Each end cover of an electric cylinder is held to its aluminium barrel at four corners, and at the front the customer's M5 bracket bolts must go in at the same corners, reaching 10 mm past the cover's outer face. Taking that face as datum, each corner has an 8 mm counterbore 17.5 mm deep, then a 5.5 mm hole through a floor of 2.5 mm (front) or 4.5 mm (rear), then an M5 thread 14 mm deep in the barrel, whose position scatters a little. One fastener, the same for both ends, does both jobs at 6,400 a year; each takes 130 N in service and up to 1.25 kN in a crash.

The answer is a screw with a head long enough to be a nut as well. It is turned from 42CrMo4, tapped, broached and blackened.

The head is 7.5 mm across and 16 mm long, so it sits 1.5 mm below the cover's face and never holds the bracket off. Its 0.5 mm of play in the counterbore equals the shank's play in the hole and takes up the scatter of the threads. The 14 mm shank reaches 11.5 mm into the barrel at the front and 9.5 mm at the rear.

Inside the head is an M5 thread, 10.5 mm deep. A 5 mm hexagon socket uses up its first 3 mm, so a bolt that reaches 10 mm still finds 5.5 mm of thread.

Round its inner thread the head keeps 25 mm² of steel, more than the 14.2 mm² of the M5 shank. The crash load therefore gives 1,250 / 14.2 = 88 MPa in the shank.

The model, in FreeCAD:

```python
"""Body screw. z = 0 is the outer end of its head, 1.5 mm below the cover's outer face; +z points into the barrel."""

import math
import FreeCAD as App
import Part
from FreeCAD import Vector

EDGE = 0.3
MILL_POINT = 140
TAP_DRILL = {2.5: 2.05, 3: 2.5, 4: 3.3, 5: 4.2}
BODY_THREAD = 5
BODY_HEAD_D, BODY_HEAD_L, BODY_SHANK_L = 7.5, 16, 14  # the head has as much play in its counterbore as the shank in its hole
BODY_KEY, BODY_KEY_L = 5, 3  # for a 5 mm hexagon key
BODY_TAP_L, BODY_DRILL_L = 10.5, 13
BODY_SCREW_PROFILE = [(BODY_THREAD - 1.2, BODY_HEAD_L + BODY_SHANK_L), (BODY_THREAD, BODY_HEAD_L + BODY_SHANK_L - 0.6),
                      (BODY_THREAD, BODY_HEAD_L), (BODY_HEAD_D, BODY_HEAD_L), (BODY_HEAD_D, EDGE), (BODY_HEAD_D - 2 * EDGE, 0)]


def turned(outline, bore=0):
    """Half section between an outline and a plain bore, to revolve about z; with bore None the outline closes on itself."""
    closing = [] if bore is None else [(bore, outline[-1][1]), (bore, outline[0][1])]
    points = [Vector(d / 2, 0, z) for d, z in [*outline, *closing]]
    return Part.Face(Part.makePolygon(points + [points[0]]))


def drilled(d, depth, thread=0, thread_depth=0, angle=MILL_POINT):
    """A drilled hole with its point, going down from z = 0, and its thread at the major diameter."""
    mouth = [(thread, 0), (thread, -thread_depth), (d, -thread_depth)] if thread else [(d, 0)]
    section = turned([(0, 0), *mouth, (d, -depth), (0, -depth - d / 2 / math.tan(math.radians(angle / 2)))], None)
    return section.revolve(Vector(0, 0, 0), Vector(0, 0, 1), 360)


def tapped(thread, thread_depth, depth):
    return drilled(TAP_DRILL[thread], depth, thread, thread_depth)


screw = turned(BODY_SCREW_PROFILE).revolve(Vector(0, 0, 0), Vector(0, 0, 1), 360)

hole = tapped(BODY_THREAD, BODY_TAP_L, BODY_DRILL_L)
screw = screw.cut(hole.rotated(Vector(0, 0, 0), Vector(1, 0, 0), 180))

key_r = (BODY_KEY / 2 + 0.02) / math.cos(math.radians(30))
corners = [Vector(key_r * math.cos(math.radians(60 * i)), key_r * math.sin(math.radians(60 * i)), 0) for i in range(6)]
key = Part.Face(Part.makePolygon(corners + [corners[0]])).extrude(Vector(0, 0, BODY_KEY_L))
screw = screw.cut(key)

result = screw.removeSplitter()
Part.show(result)
```
